The body-side half of a toy robot's left arm is screwed to a turning shoulder hub and, with an outer half, holds a separate fist. The datum is where the shoulder axis meets the arm's parting plane, x toward the hand, y toward the elbow. The axis leans 27.5° from that plane's normal, outward toward the elbow. The hub's flat lies 13.7 mm inward along it, with a 2.6 mm screw in the middle and two unlike keys, 3.2 and 2.4 mm, 7.6 mm to either side. The 3.2 mm key stands on the side away from the elbow, 15° round toward the hand, and the 2.4 mm key opposite. The fist's wrist, 28 × 27 mm, begins at about (53, 31) with a flange 32 × 1.6 mm, and is turned 8° back toward the shoulder. A 90 N pull on the knuckles, 97 mm out, may come from any side. 100,000 a year.

The pull decides the shoulder. Toward the body, 90 N levers over the edge of the flat on the hand's side, 9 mm from the screw and 91 mm from the knuckles: 90 × 91 / 9 = 910 N on the screw. Round the slotted hole its head alone would press on the ABS with about 100 MPa, so the flat inside is left free for a 15 mm washer, which brings the average down to about 6 MPa.

The piece is an ABS half shell with 2 mm walls, 1.3 to 1.6 mm in the cuff. The hollow of the upper arm starts with a square edge, 2 mm farther toward the elbow than the upper arm's outside. Level with it, that edge would leave only about 0.8 mm of wall at the parting plane, near (−13, 14) on the side away from the hand; where it is, it leaves the full 2 mm. The outer half's hollow needs the same 2 mm, which is asked of its designer. Upper arm and forearm are one bent body, so there is no elbow joint to fail.

- The hub's flat leans 27.5° to the mould's pull. The holes for screw and keys are therefore cut along the pull, as slots about 0.9 mm longer than they are wide, and need no slide.
- The unlike holes let the arm go on only one way round.
- Two ribs at the wrist trap the fist's flange with about 0.2 mm of play.
- Screw wells open on this side, which faces the body.

CAD program (CadQuery, mm):

```python
"""Left inner arm."""

import math
import cadquery as cq

WALL = 2.0
THIN = 1.6
GAP = 0.15
DRAFT = 0.7
PEG_PLAY = 0.1
FAR = 80  # reach of a cutter that runs out of the piece
CLEAR = 2.9
WELL = 5.6
WELL_BOSS = 8.2
ARM_DOWN = 20
ARM_UP = 80
ARM_MIDDLE = (ARM_UP - ARM_DOWN) / 2
SEAT_X = 47.3
KEY_R = 7.6
KEY_DS = (3.2, 2.4)
ARM_X, ARM_SPLAY, ARM_LEAN = 61, 27.5, 15  # the arm's parting plane: how far from the robot's middle it cuts the shoulder axis, its tilt, and the slope of the line it tilts about
HUB_TURN = ARM_MIDDLE - ARM_LEAN  # from arm to hub, so that one hub serves both sides
BALL, BALL_R = (-1.5, 1), 17.5
UPPER_ARM = ((-2, 7), (15, 35), 14.5, 9.5)  # from, to, radii
SLEEVE = (0.55, 0.6)  # the shoulder's sleeve: its share of the upper arm, and its step
FOREARM_AT, FOREARM_TURN = (12, 37), -8
FOREARM = ((0, 0), (2, 6.5), (9, 13), (20, 17.3), (33, 19), (40, 18.9))  # along, radius
CUFF_STEP, CUFF_END, CUFF_RIM = 0.7, (75, 17.3), (46, 70.5)  # the cuff is cut aslant: short at the palm, long over the back of the hand
WRIST, WRIST_SIZE, WRIST_CORNER, WRIST_FLANGE = 41.5, (28, 27), 9, 16
ARM_SCREWS = ((0.5, 20), (34, 25))


def slope(angle):
    return math.tan(math.radians(angle))


def polar(radius, angle):
    return radius * math.cos(math.radians(angle)), radius * math.sin(math.radians(angle))


def posts(spots, diameter, tip, root):
    """Round bosses or wells, downward: that diameter at tip, and wider by their draft toward root."""
    length = tip - root
    cone = cq.Solid.makeCone(diameter / 2, diameter / 2 + length * slope(DRAFT), length, cq.Vector(0, 0, tip), cq.Vector(0, 0, -1))
    return cq.Workplane("XY").pushPoints(spots).eachpoint(lambda place: cone.moved(place))


def hub_keys(turn=0):
    return [(polar(KEY_R, way + turn), size) for way, size in zip((90, -90), KEY_DS)]


SHOULDER_AXIS = cq.Vector(0, math.sin(math.radians(ARM_SPLAY)), math.cos(math.radians(ARM_SPLAY)))


def on_forearm(body):
    """Turn and move a body from the forearm's own frame to the arm's."""
    return body.rotate((0, 0, 0), (0, 0, 1), FOREARM_TURN).translate((*FOREARM_AT, 0))


def shoulder_seat(inset=0.0):
    return cq.Plane(SHOULDER_AXIS * (SEAT_X + inset - ARM_X), (1, 0, 0), SHOULDER_AXIS)


def forearm(inset=0.0):
    """Elbow, swell and cuff as one turned body, about x."""
    curve = [cq.Vector(*p) for p in FOREARM]
    normals = [cq.Vector(1, 0), *(cq.Vector((b - a).y, -(b - a).x).normalized() for a, b in zip(curve, curve[2:])), cq.Vector(0, -1)]
    swell = [p + n * inset for p, n in zip(curve, normals)]
    (step, radius), (end, rim) = FOREARM[-1], CUFF_END
    if inset:
        cuff = [(WRIST + 10, radius - CUFF_STEP - 0.3 - inset * 0.8), (end + 1, rim - inset * 0.8)]
    else:
        cuff = [(step + 0.6, radius - CUFF_STEP), (WRIST + 10, radius - CUFF_STEP - 0.3), (end, rim)]
    profile = cq.Workplane("XY").spline([(p.x, p.y) for p in swell], tangents=[(0, 1), (1, -0.03)])
    for spot in cuff:
        profile = profile.lineTo(*spot)
    return profile.lineTo(cuff[-1][0], 0).close().revolve(360, (0, 0, 0), (1, 0, 0))


def arm_body(inset=0.0):
    start, end, thick, thin = UPPER_ARM
    way, (share, step) = cq.Vector(*end) - cq.Vector(*start), SLEEVE
    length = way.Length
    hem = thick + (thin - thick) * share
    sleeve = [(hem + step, length * share - step), (hem, length * share)]
    ball = cq.Workplane("XZ", origin=(*BALL, 0)).sphere(BALL_R - inset)
    # The hollow starts a wall's thickness up the arm, so that its square edge leaves the full wall beside the ball
    upper_arm = (
        cq.Workplane(cq.Plane((*start, 0), (-way.y, way.x, 0), (0, 0, -1)))
        .polyline([
            (0, inset),
            (thick - inset - (thick - thin) * inset / length, inset),
            *(sleeve if not inset else []),
            (thin - inset, length),
            (0, length),
        ])
        .close()
        .revolve(360, (0, 0, 0), (0, 1, 0))
    )
    elbow = cq.Workplane("XZ", origin=(*end, 0)).sphere(thin - inset + 0.3)
    below_seat = cq.Workplane(shoulder_seat(inset)).rect(4 * FAR, 4 * FAR).extrude(-FAR)
    return ball.union(upper_arm).union(elbow).cut(below_seat).union(on_forearm(forearm(inset)))


def cuff_slant():
    short, long = CUFF_RIM
    return on_forearm(
        cq.Workplane("XZ")
        .polyline([
            (short, -FOREARM[-1][1]),
            (short, -FAR / 2),
            (2 * FAR, -FAR / 2),
            (2 * FAR, FAR / 2),
            (long + 6, FAR / 2),
            (long, CUFF_END[1]),
        ])
        .close()
        .extrude(FAR / 3, both=True)
    )


def wrist_hole(length, grow=0.0):
    wide, thick = WRIST_SIZE
    return (
        cq.Workplane("YZ")
        .rect(wide + 2 * grow, thick + 2 * grow)
        .extrude(length)
        .edges("|X")
        .fillet(WRIST_CORNER + grow)
    )


def wrist_rib(points):
    """A profile of (along, radius) points revolved about x."""
    return cq.Workplane("XZ").polyline(points).close().revolve(360, (0, 0, 0), (1, 0, 0))


def wrist_ribs():
    """Two ribs that trap the fist's flange."""
    reach = FOREARM[-1][1] + 2
    inner = wrist_rib([(WRIST - 2.2, 0), (WRIST - 2.8, reach), (WRIST + 0.3, reach), (WRIST - 1.2, 0)])
    inner = inner.cut(cq.Workplane("YZ").circle(WRIST_FLANGE - 3).extrude(FAR))
    outer = wrist_rib([
        (WRIST + THIN + 0.9, 0),
        (WRIST + THIN - 0.1, reach),
        (WRIST + 2 * THIN + 0.8, reach),
        (WRIST + 2 * THIN + 0.2, 0),
    ])
    return on_forearm(inner.union(outer.cut(wrist_hole(FAR, GAP))))


def make_left_inner_arm():
    room = arm_body(WALL).cut(wrist_ribs()).cut(posts(ARM_SCREWS, WELL_BOSS, 0, -FAR / 2))
    outer_half = cq.Workplane("XY").rect(4 * FAR, 4 * FAR).extrude(FAR)
    part = (
        arm_body()
        .cut(outer_half)
        .cut(room)
        .cut(cuff_slant())
        .cut(posts(ARM_SCREWS, WELL, -THIN, -FAR))
        .cut(cq.Workplane("XY", origin=(0, 0, 1)).pushPoints(ARM_SCREWS).circle(CLEAR / 2).extrude(-1 - FAR / 8))
    )
    # Holes for the shoulder hub's screw and its two keys, drawn along the pull
    for spot, size in (((0, 0), CLEAR - PEG_PLAY), *hub_keys(180 + HUB_TURN)):
        p, q = [shoulder_seat(k).toWorldCoords((*spot, 0)) for k in (0, WALL)]
        diameter, top = size + PEG_PLAY, p.z + 4
        part = part.cut(
            cq.Workplane("XY", origin=(p.x, (p.y + q.y) / 2, top))
            .slot2D(q.y - p.y + diameter, diameter, 90)
            .extrude(-FAR / 2 - top)
        )
    return part


result = make_left_inner_arm()
```
